Please design the underside of a toy quadcopter; it also carries the sliding battery pack. Datum: body centre on the frame's lower plane, y to the tail, z up, mm. The ground is at z −17.

- Frame: 45.8 by 74.6, hollowed to 21.2 radius about (±33.75, ±27.75), its corners cut at 45° to leave ends 21.1 wide.
- Screws, 8 long with 2.7 heads, at (±19.2, 0) and (±7, −31.7), must reach z 7 through 3.4 bores whose floors are at z 2.1.
- Screws, 4 long, at (±12.1, 34.6), must reach z 3.1; the frame's bosses start at z 0.
- Pack: 19.4 wide, underside at z −7.1, from y −15.7 out past the tail. Its latch barb, 5 wide, drops 0.8 and ends square at y 26. Its thumb pad, 9 wide, drops 1.7 from y 29.8 to 34.6.

The pack warms in use. A 10 N sideways knock on the craft can arrive through it. Yearly need: 200,000.

The pack fixes the depth: a 0.7 floor directly under it, flat for 26 across, then rising at 33° to the sides and 13° to the nose. The cover is injection moulded in polypropylene, for low mass and toughness in a knock.

Four wells sink the long screws' heads to z −1, and their spigots enter the frame's bores, so the wells also locate the cover. At the tail, two ears 0.9 thick take the short screws beside the bay.

The bay is 19.8 wide, 0.2 clear a side, with a flared mouth and low guides. The barb drops into a window whose rear edge is at y 26.2. Behind it a sill 3 wide holds the pack, then an open notch 11 wide lets the thumb reach the pad. That sill is the weak place: a tailward pull or jolt on the pack passes through the barb into it, so it must be tested, at 10 N. A sideways knock meets the bay's sides first, as the barb has 1 clear a side in its window; they must be tested too, at the same 10 N. Eighteen slots of 7.4 by 2.6 bare about 320 mm² of the pack's underside to the air below, which cools it only a little; the pack lies on them, so hardly any air passes through. Whether the pack stays cool enough must be tested in flight.

CAD program (CadQuery, mm):

```python
"""Belly cover. Closes the body from below and carries the battery. Here z is 0 at the ground, so the frame's lower plane is at z 17."""

from math import cos, radians, sin, sqrt, tan
import cadquery as cq

PITCH_X, PITCH_Y = 67.5, 55.5
BELLY_Z = 9.2
FRAME_Z0 = 17
PARTING_Z = 20
BODY_L, BODY_W, NOSE_W, FLANK_R = 74.8, 46, 21.2, 21.1
BODY_DRAFT, DRAFT, RIB_DRAFT = 2, 1, 0.5
SHUT_DRAFT = 3  # on edges where a mould's halves shut on each other
BELLY_WALL = 0.7
RIB = 0.8
PLAY = 0.1
KEEL_W, BILGE_SLOPE, CHIN_Y, CHIN_SLOPE = 26, 33, -17, 13
CLEAR_D = 1.6
BOSS_D = 3.2
COUNTERBORE_D = 3.1
EYE_D = 4.8
EYE_FLOOR = 0.9
WING_SCREW_X, NOSE_SCREW_X, NOSE_SCREW_Y, SCREW_Z = 19.2, 7, -31.7, 16
WING_SCREWS = [(s * WING_SCREW_X, 0) for s in (1, -1)]
NOSE_SCREWS = [(s * NOSE_SCREW_X, NOSE_SCREW_Y) for s in (1, -1)]
SHELL_SCREWS = WING_SCREWS + NOSE_SCREWS
TAIL_SCREW_X, TAIL_SCREW_Y, EAR_Z, CHEEK_Y = 12.1, 34.6, 16.1, 32.3
TAIL_SCREWS = [(s * TAIL_SCREW_X, TAIL_SCREW_Y) for s in (1, -1)]
CASE_W = 19.4
CASE_Z = BELLY_Z + BELLY_WALL
BAY_W = CASE_W + 0.4
LEAD_IN = 0.4
FUNNEL = 0.3
FUNNEL_L = 1.2
LATCH_W = 9
LATCH_SLOT = 1
LATCH_TIP = 24
LATCH_Y = 26
LATCH_BARB_W = 5
LATCH_PLAY = 0.2
SILL_L = 3
GUIDE_Y = -14
GUIDE_H = 1.2
VENT, VENT_PITCH, VENT_ROWS, VENT_Y = (7.4, 2.6), (9, 4), 9, 3


def lean(height, angle):
    return abs(height) * tan(radians(angle))


def level(z0, z1, x=0, y=0):
    """A workplane at z0 that faces z1."""
    return cq.Workplane(cq.Plane((x, y, z0), (1, 0, 0), (0, 0, z1 - z0)))


def posts(points, d, z0, z1, draft=RIB_DRAFT):
    """Round posts or holes along z, d across at z0 and narrowing toward z1."""
    post = cq.Solid.makeCone(
        d / 2, d / 2 - lean(z1 - z0, draft), abs(z1 - z0), cq.Vector(0, 0, z0), cq.Vector(0, 0, z1 - z0)
    )
    return cq.Workplane("XY").pushPoints(points).eachpoint(lambda loc: post.moved(loc))


def rib(x0, x1, y0, y1, z0, z1):
    """A rib or slot with its full size at z0, narrowing toward z1."""
    return (
        level(z0, z1, (x0 + x1) / 2, (y0 + y1) / 2)
        .rect(x1 - x0, y1 - y0)
        .extrude(abs(z1 - z0), taper=RIB_DRAFT)
    )


def facet(point, heading, slope):
    """The plane through a point that rises toward a heading; its normal points out of the body."""
    out = sin(radians(slope))
    normal = (out * cos(radians(heading)), out * sin(radians(heading)), -cos(radians(slope)))
    return cq.Plane(origin=point, normal=normal)


def outside(face, inset=0.0):
    """All that lies beyond a facet, or beyond a plane so far inside it."""
    return cq.Workplane(face).workplane(offset=-inset).rect(3 * BODY_L, 3 * BODY_L).extrude(BODY_L)


def hull(z0, z1, inset=0.0):
    """The body's plan with its four hollow flanks, leaning in from z0 toward z1."""
    diagonal = (NOSE_W + BODY_L) / sqrt(2) - 2 * inset
    height = abs(z1 - z0)
    flanks = [(sx * PITCH_X / 2, sy * PITCH_Y / 2) for sx in (1, -1) for sy in (1, -1)]
    return (
        level(z0, z1)
        .rect(BODY_W - 2 * inset, BODY_L - 2 * inset)
        .extrude(height, taper=BODY_DRAFT)
        .intersect(level(z0, z1).polygon(4, diagonal * sqrt(2)).extrude(height, taper=BODY_DRAFT))
        .cut(posts(flanks, 2 * (FLANK_R + inset), z0, z1, -BODY_DRAFT))
    )


def lower_form(inset=0.0):
    """The belly cover's outside, or a surface so far inside it."""
    faces = [facet((s * KEEL_W / 2, 0, BELLY_Z), 90 - 90 * s, BILGE_SLOPE) for s in (1, -1)]
    faces += [facet((0, CHIN_Y, BELLY_Z), -90, CHIN_SLOPE)]
    form = hull(FRAME_Z0, BELLY_Z + inset, inset + lean(PARTING_Z - FRAME_Z0, BODY_DRAFT))
    for face in faces:
        form = form.cut(outside(face, inset))
    return form


def funnel(z0, z1):
    """The flared sides of the battery bay's mouth."""
    x0, y0 = BAY_W / 2 - FUNNEL, BODY_L / 2 - 2 * FUNNEL_L
    x1, y1 = BAY_W / 2 + 2 * FUNNEL, BODY_L / 2 + FUNNEL_L
    return (
        cq.Workplane("XY", origin=(0, 0, z0))
        .polyline([(x0, y0), (x1, y1), (-x1, y1), (-x0, y0)])
        .close()
        .extrude(z1 - z0)
    )


def bay_mouth():
    """The battery's opening in the belly cover's tail."""
    half = BAY_W / 2 + lean(FRAME_Z0 - CASE_Z, RIB_DRAFT)
    return rib(-half, half, CHEEK_Y, BODY_L, FRAME_Z0, CASE_Z)


def mouth_face():
    """The belly cover's tail face, round that opening."""
    return facet((0, BODY_L / 2 - lean(PARTING_Z - FRAME_Z0, BODY_DRAFT), FRAME_Z0), 90, 90 - SHUT_DRAFT)


def tail_pocket():
    """The open corner under a tail screw's ear."""
    return rib(BAY_W / 2 + BELLY_WALL, BODY_W, CHEEK_Y + RIB, BODY_L, BELLY_Z, EAR_Z)


half_bay, sill = BAY_W / 2, LATCH_Y + LATCH_PLAY
belly = lower_form().cut(outside(mouth_face())).cut(lower_form(BELLY_WALL))

# Screw wells, whose spigots enter the frame's eyes, and the cheeks of the bay's mouth
cheeks = rib(half_bay, BODY_W, CHEEK_Y, BODY_L, CASE_Z, FRAME_Z0).mirror("YZ", union=True)
wells = posts(SHELL_SCREWS, EYE_D, FRAME_Z0, BELLY_Z, -RIB_DRAFT).add(cheeks)
belly = (
    belly.union(lower_form(BELLY_WALL / 2).intersect(wells))
    .union(posts(SHELL_SCREWS, BOSS_D, FRAME_Z0, PARTING_Z - EYE_FLOOR, DRAFT))
    .cut(posts(SHELL_SCREWS, COUNTERBORE_D, SCREW_Z, BELLY_Z - 1, -RIB_DRAFT))
    .cut(posts(SHELL_SCREWS, CLEAR_D, SCREW_Z, PARTING_Z, -RIB_DRAFT))
)

# An ear on each cheek is screwed to the frame, beside the latch's sill.
belly = (
    belly.cut(tail_pocket().mirror("YZ", union=True))
    .union(posts(TAIL_SCREWS, BOSS_D + 2 * PLAY, FRAME_Z0, EAR_Z))
    .cut(posts(TAIL_SCREWS, CLEAR_D, EAR_Z, FRAME_Z0, 0.1))
)

# Guides run on from the cheeks; the mouth is flared at its sides and floor.
guides = rib(
    half_bay, half_bay + BELLY_WALL, GUIDE_Y, CHEEK_Y + RIB / 2, CASE_Z, CASE_Z + GUIDE_H
).mirror("YZ", union=True)
floor_flare = (
    cq.Workplane("YZ")
    .polyline([
        (BODY_L / 2 - FUNNEL_L - LEAD_IN, CASE_Z),
        (BODY_L / 2, CASE_Z - LEAD_IN),
        (BODY_L / 2, CASE_Z),
    ])
    .close()
    .extrude(half_bay - PLAY, both=True)
)
belly = belly.union(guides).cut(bay_mouth()).cut(funnel(CASE_Z, FRAME_Z0)).cut(floor_flare)

# Vents under the closed pack, the window for the latch's barb and, behind the sill, the notch for its thumb pad
vents = (
    cq.Workplane("XY", origin=(0, VENT_Y, BELLY_Z))
    .rarray(*VENT_PITCH, 2, VENT_ROWS)
    .slot2D(*VENT)
    .extrude(BELLY_WALL)
)
window = (
    cq.Workplane("XY", origin=(0, LATCH_TIP - LATCH_SLOT, BELLY_Z))
    .box(
        LATCH_BARB_W + 2 * LATCH_SLOT,
        sill - LATCH_TIP + LATCH_SLOT,
        BELLY_WALL,
        centered=(True, False, False),
    )
    .edges("|Z")
    .fillet(LEAD_IN)
)
notch = (
    cq.Workplane("XY", origin=(0, sill + SILL_L, BELLY_Z))
    .box(LATCH_W + 2 * LATCH_SLOT, BODY_L, BELLY_WALL, centered=(True, False, False))
    .edges("|Z")
    .fillet(2 * LATCH_SLOT)
)
belly = belly.cut(vents).cut(window).cut(notch)

result = belly
```
